The back of this exoskeleton has two housings, one above the other. The lower one is open at the top. Close it, and lead two cables, 3 and 5 mm thick, up to the other out of sight.

Datum is the hip axis: x forward, z up, widths from the middle. The lower housing's rim is at z = 202, 74 mm to each side, back to x = -186, with 32 mm rear corners. A 6 mm chassis plate closes its front, from x = -117 to -111, and is level with the rim. Screws of 3.5 mm come through it from the front at ±58 mm, z = 192. The upper housing's floor is at z = 246. Its slot is 61 mm wide and starts at x = -153.5, open forward; from x = -128.5 on, that housing's front panel fills it. It hangs on its own support, so you carry no load but knocks.

Clinic use, wiped daily. 60 a year.

Lid, cable duct and screw bosses in one piece suit powder printing in PA12: the hollow neck and hanging bosses need no supports, and 60 a year don't pay for a mould.

The lid is 5 mm thick with a rounded top edge. It covers the chassis plate's edge to within 0.5 mm of its front, stands 1 mm out at the sides and 14 mm behind the rim, so knocks from the rear meet the cap first.

The neck is 24 by 60 mm outside with 3 mm walls, leaving 18 by 54 mm for the cables. It rises to z = 251, 5 mm into the upper housing, so the joint is covered. A gusset 44 mm wide stiffens it from behind. Its sides are plain: nothing is fastened there, and screw holes would only gather dirt. Whoever keeps the assembly's parts list must drop the two 2.9 x 9.5 mm screws meant for the gusset, and keep the other 21 of that size, which hold other parts.

Two bosses hang from the lid behind the chassis, with 2.8 mm holes, 12 mm deep, in which the 3.5 mm screws form their own thread. The cap is dyed black, so there is no paint to chip.

The model, in CadQuery:

```python
"""Top cap. Lid of the lower housing; its neck leads the cables to the upper one."""

import cadquery as cq

CHASSIS_X, CHASSIS_T = -111, 6  # front face
LOWER_R = 32
LOWER_ROWS = [(-55, 96, -184), (-12, 101, -194), (31, 102, -197), (74, 102, -198), (117, 101, -197), (160, 92, -193), (202, 74, -186)]  # height, half width, back
TOP_BOSS = (58, 192)
CAP_T, CAP_LIP, NECK_X, NECK_HALF, GUSSET_HALF = 5, -200, (-153, -129), 30, 22
UPPER_Z = (246, 439)


def both_sides(x, y):
    return [(-x, y), (x, y)]


CHASSIS_BACK = CHASSIS_X - CHASSIS_T

z, half, _ = LOWER_ROWS[-1]
top = z + CAP_T
neck_top = UPPER_Z[0] + 5
low_corner = (False, True, False)

plate = (
    cq.Workplane("XY", origin=(CAP_LIP, 0, z))
    .box(CHASSIS_X - 0.5 - CAP_LIP, 2 * (half + 1), CAP_T, centered=low_corner)
    .edges("|Z and >X").fillet(3)
    .edges("|Z and <X").fillet(LOWER_R + 8)
    .faces(">Z").edges().fillet(2.5)
)

gusset = (
    cq.Workplane("XZ", origin=(0, GUSSET_HALF, 0))
    .polyline([(CAP_LIP + 6, top), (NECK_X[0] + 4, top), (NECK_X[0] + 4, top + 24), (NECK_X[0] - 12, top + 7)])
    .close()
    .extrude(2 * GUSSET_HALF)
    .edges("|Y")
    .edges(cq.selectors.NearestToPointSelector((NECK_X[0] - 12, 0, top + 7)))
    .fillet(30)
)

neck = (
    cq.Workplane("XY", origin=(NECK_X[0], 0, top))
    .box(NECK_X[1] - NECK_X[0], 2 * NECK_HALF, neck_top - top, centered=low_corner)
    .edges("|Z").fillet(8)
)
duct = (
    cq.Workplane("XY", origin=(NECK_X[0] + 3, 0, z))
    .box(NECK_X[1] - NECK_X[0] - 6, 2 * (NECK_HALF - 3), neck_top - z, centered=low_corner)
    .edges("|Z").fillet(5)
)

cap = plate.union(gusset).union(neck).cut(duct)

for y, height in both_sides(*TOP_BOSS):  # screw bosses
    boss = (
        cq.Workplane("XY", origin=(CHASSIS_BACK - 14, y, height - 4.5))
        .box(14, 9, z - height + 4.5, centered=low_corner)
        .edges("|X and <Z").fillet(4)
    )
    cap = cap.union(boss)

screw_holes = (
    cq.Workplane("YZ", origin=(CHASSIS_BACK - 12, 0, 0))
    .pushPoints(both_sides(*TOP_BOSS))
    .circle(2.8 / 2)
    .extrude(12)
)

result = cap.cut(screw_holes)
```
